This part closes the back of an external-rotor fan motor and carries it on a bracket. z runs from the mounting face toward the inlet; angles start at a bracket bolt.

- Bracket: bore 140 mm, through 6 mm plate; four M10 bolts on a 162 circle, reaching 18 in.
- Stator tube: end face z 5, bore 47.01; takes four M6 pan-head screws, heads 4.6 high, on a 60 circle from 45°. Its earth screw, radius 32 at 180°, reaches back to z 0.
- Bearing outer ring in that bore: face z 12, to be stopped within 0.5.
- Winding: radius 42 to 63, from z 23.
- Rotor: lip 176 across from z 32; around it a groove to 182 across, z 37.5 to 43.5.
- Cable gland: M16 × 1.5, thread 7 long, at 135°, z 12.
- Wheel opening, 188.2, passes over everything but the gland.

Load: 22 kg overhung, 17 N m. IP54, with condensate inside; shaft level or wheel on top. 2,000 a year.

A hollow dish with lugs, bosses and gussets, 2,000 times a year, suits die casting in A380, with walls of about 4 mm and 2° of draft. Spigot, mounting face, pilot and seal are then machined.

The M10 threads are blind, in bosses up to z 29, so the bracket bolts open no path into the motor. The M6 heads sink 5.5 mm into the spigot and stay clear of the bracket. Gussets stiffen each screw boss, since the whole motor hangs from these four.

A 46.98 mm pilot centres the tube and ends at z 11.7, which leaves the bearing 0.3 mm of play. The skirt ends in a 2 mm tongue, 177 to 181 mm across, that runs in the rotor's groove with 0.5 mm each side and 1.5 mm at its tip. Nothing rubs. With the wheel on top, a 3 mm hole lets condensate out into a notch between two lugs; with the shaft level it leaves past the tongue. At 184 mm the skirt passes the wheel's opening.

CAD program (CadQuery, mm):

```python
"""Stator flange."""

import cadquery as cq
import math

SPIGOT_D, SPIGOT_H, MOUNT_CIRCLE, MOUNT_D, MOUNT_DEPTH, MOUNT_DRILLED = 140, 6, 162, 10, 20, 23.5
FACE_R, CONE_R, CONE_Z, SKIRT_R, SKIRT_Z, EDGE_R = 77, 91.5, 20, 92, 36, 0.8
LUG_W, LUG_R, LUG_CORNER, ENTRY_W, ENTRY_ANGLE = 39, 90.5, 3.5, 49, 126.5
DRAIN_W, DRAIN_R, DRAIN_DEPTH, DRAIN_ANGLE = 7, 67, 1.5, 57
DRAIN_D, DRAIN_Z, DRAIN_DRILLED = 3, -1, 9  # condensate hole from the notch to the inner floor
SCREW_CIRCLE = 60
SCREW_HOLE = 6.6
RECESS_D = 15.5
RECESS_DEPTH = 5.5
GLAND_D = 16
GLAND_ANGLE = 135
GLAND_Z = 12
GLAND_SEAT = 90
GLAND_SPOT = 19
GLAND_THREAD = 7
CENTRE_HOLE, CENTRE_DEPTH = 3.5, 5
WALL, DRAFT, BOSS_Z, GUSSET_R = 4, 2, 29, 58
PILOT_PLAY, END_PLAY = 0.02, 0.3  # the pilot centres the bearing tube and stops the locating bearing
SKIRT_BORE = 177
TONGUE_T = 2
TONGUE_Z = 42
TONGUE_D = SKIRT_BORE + 2 * TONGUE_T
BEARING_D = 47
END_Z = 12
TUBE_Z = 5
TUBE_BORE = 41
LEAD_IN = 0.5
PITCH = {4: 0.7, 6: 1, 8: 1.25, 10: 1.5, 16: 1.5}  # ISO 261; the gland's M16 x 1.5: EN 60423


def section(points):
    """A half section (r, z) to revolve."""
    return cq.Sketch().polygon([*points, points[0]])


def turned(tool, *angles):
    """Copies of a tool, turned about the flange's axis."""
    copies = cq.Workplane("XY")
    for angle in angles:
        copies = copies.union(tool.rotate((0, 0, 0), (0, 0, 1), angle))
    return copies


def tapped_hole(d, tapped, drilled):
    """A blind thread along +z, with its tap drill's hole and point."""
    core = (d - PITCH[d]) / 2
    profile = section([(0, 0), (d / 2, 0), (d / 2, tapped), (core, tapped), (core, drilled), (0, drilled + 0.6 * core)])
    return cq.Workplane("XZ").placeSketch(profile).revolve()


def lug(width, radius, corner):
    """A drafted block that stands out of the flange's cone, or the core inside one."""
    start, side = SPIGOT_D / 2 - 12, width / 2
    end = math.sqrt(radius**2 - side**2)
    plan = (
        cq.Sketch()
        .segment((start, -side), (end, -side))
        .arc((end, -side), (radius, 0), (end, side))
        .segment((end, side), (start, side))
        .close()
        .assemble()
        .vertices()
        .fillet(corner)
    )
    return (
        cq.Workplane("XY")
        .placeSketch(plan)
        .extrude(CONE_Z, taper=-DRAFT)
        .faces("<Z")
        .edges()
        .fillet(EDGE_R)
    )


def drain_notch():
    length = SKIRT_R - DRAIN_R
    notch = (
        cq.Workplane("XY", origin=(0, 0, -SPIGOT_H))
        .moveTo(DRAIN_R + length / 2, 0)
        .rect(length, DRAIN_W)
        .extrude(SPIGOT_H + DRAIN_DEPTH, taper=2 * DRAFT)
    )
    return turned(notch, DRAIN_ANGLE)


def flange_body():
    """The dish with its lugs, cable entry, bosses and cast recesses, before it is drilled."""
    spigot, floor, bore, pilot = SPIGOT_D / 2, WALL - SPIGOT_H, SKIRT_BORE / 2, (BEARING_D - PILOT_PLAY) / 2
    foot, foot_core = lug(LUG_W, LUG_R, LUG_CORNER), lug(LUG_W - 2 * WALL, LUG_R - WALL, 2)
    entry, entry_core = lug(ENTRY_W, LUG_R, LUG_CORNER), lug(ENTRY_W - WALL, GLAND_SEAT - GLAND_THREAD, 1.5)
    dish = (
        section([(0, -SPIGOT_H), (spigot, -SPIGOT_H), (spigot, 0), (FACE_R, 0), (CONE_R, CONE_Z),
                 (SKIRT_R, SKIRT_Z), (TONGUE_D / 2, SKIRT_Z), (TONGUE_D / 2, TONGUE_Z), (0, TONGUE_Z)])
        .vertices(
            cq.selectors.NearestToPointSelector((spigot, -SPIGOT_H, 0))
            + cq.selectors.NearestToPointSelector((FACE_R, 0, 0))
        )
        .fillet(EDGE_R)
    )
    outside = (
        cq.Workplane("XZ")
        .placeSketch(dish)
        .revolve()
        .union(turned(foot, 0, 90, 180, 270))
        .union(turned(entry, ENTRY_ANGLE))
    )

    # the room for the leads, the seat and pilot for the bearing tube, and the cored lugs
    tip = END_Z - END_PLAY
    room = (
        section([(0, floor + WALL), (5, floor + WALL), (10, floor), (pilot - WALL, floor), (TUBE_BORE / 2, tip),
                 (pilot - LEAD_IN, tip), (pilot, tip - LEAD_IN), (pilot, TUBE_Z), (pilot + 2, TUBE_Z), (pilot + 2.5, floor),
                 (spigot - 9, floor), (spigot - WALL - 1, WALL), (FACE_R - 2, WALL), (bore - 1, CONE_Z + 2),
                 (bore - 0.7, BOSS_Z + 1), (bore, BOSS_Z + 1), (bore, TONGUE_Z), (0, TONGUE_Z)])
        .vertices(cq.selectors.BoxSelector((1, floor - 1, -1), (FACE_R, TUBE_Z - 0.5, 1)))
        .fillet(1.5)
    )
    body = (
        outside.cut(cq.Workplane("XZ").placeSketch(room).revolve())
        .cut(turned(foot_core, 0, 90, 180, 270).translate((0, 0, WALL)))
        .cut(turned(entry_core, ENTRY_ANGLE).translate((0, 0, WALL - 1)))
    )

    # bosses
    mount_bosses = (
        cq.Workplane("XY", origin=(0, 0, BOSS_Z))
        .polarArray(MOUNT_CIRCLE / 2 + 10, 0, 360, 4)
        .slot2D(20 + 16, 16)
        .extrude(WALL - BOSS_Z, taper=-DRAFT / 2)
    )
    gland_plan = (
        cq.Sketch()
        .push([(GLAND_SEAT - GLAND_THREAD + 0.5 + 20 / 2, 0)])
        .rect(20, GLAND_D + 2 * WALL)
        .reset()
        .vertices()
        .fillet(2)
    )
    gland_boss = (
        cq.Workplane("XY", origin=(0, 0, BOSS_Z))
        .placeSketch(gland_plan)
        .extrude(WALL - BOSS_Z, taper=-DRAFT / 2)
    )
    body = body.union(mount_bosses.intersect(outside)).union(turned(gland_boss, GLAND_ANGLE).intersect(outside))
    screw_boss = cq.Workplane(
        obj=cq.Solid.makeCone(11.5, 10.5, TUBE_Z - floor, pnt=cq.Vector(SCREW_CIRCLE / 2, 0, floor))
    )
    body = body.union(turned(screw_boss, 45, 135, 225, 315))

    # three gussets at each screw; they end short of the wall, so that condensate runs round to its hole
    gussets = (
        cq.Workplane("XY", origin=(SCREW_CIRCLE / 2, 0, floor))
        .polarArray(8 + GUSSET_R / 2, -50, 100, 3)
        .rect(GUSSET_R, WALL)
        .extrude(TUBE_Z - floor, taper=2 * DRAFT)
    )
    slope = section([(0, floor), (GUSSET_R, floor), (GUSSET_R - 10, TUBE_Z - 0.5), (0, TUBE_Z - 0.5)])
    body = body.union(
        turned(gussets, 45, 135, 225, 315).intersect(cq.Workplane("XZ").placeSketch(slope).revolve())
    )
    body = body.cut(drain_notch())

    # outer earthing point: two grooves for its clamp and a round seat for its mark
    earthing = (
        cq.Workplane("XY", origin=(0, 0, -SPIGOT_H))
        .pushPoints([(0, -5), (0, 5)])
        .rect(9.5, 2.2)
        .moveTo(0, -15.5)
        .circle(4.3)
        .extrude(1, taper=10)
    )
    return body.cut(earthing)


drain_hole = (
    cq.Workplane("YZ", origin=(DRAIN_R, 0, DRAIN_Z))
    .circle(DRAIN_D / 2)
    .extrude(DRAIN_DRILLED, both=True)
)
gland_hole = (
    cq.Workplane("YZ", origin=(GLAND_SEAT, 0, GLAND_Z))
    .circle(GLAND_SPOT / 2)
    .extrude(WALL)
    .moveTo(0, 0)
    .circle(GLAND_D / 2)
    .extrude(-2 * GLAND_THREAD)
)
mount_hole = tapped_hole(MOUNT_D, MOUNT_DEPTH, MOUNT_DRILLED).translate((MOUNT_CIRCLE / 2, 0, 0))

flange = (
    flange_body()
    .cut(turned(mount_hole, 0, 90, 180, 270))
    .faces("<Z")
    .workplane(origin=(0, 0, -SPIGOT_H))
    .polarArray(SCREW_CIRCLE / 2, 45, 360, 4)  # recessed holes for the tube's M6 screws
    .cboreHole(SCREW_HOLE, RECESS_D, RECESS_DEPTH)
    .pushPoints([(0, 0)])
    .hole(CENTRE_HOLE, CENTRE_DEPTH)
    .cut(turned(drain_hole, DRAIN_ANGLE))
    .cut(turned(gland_hole, GLAND_ANGLE))
)

result = flange
```
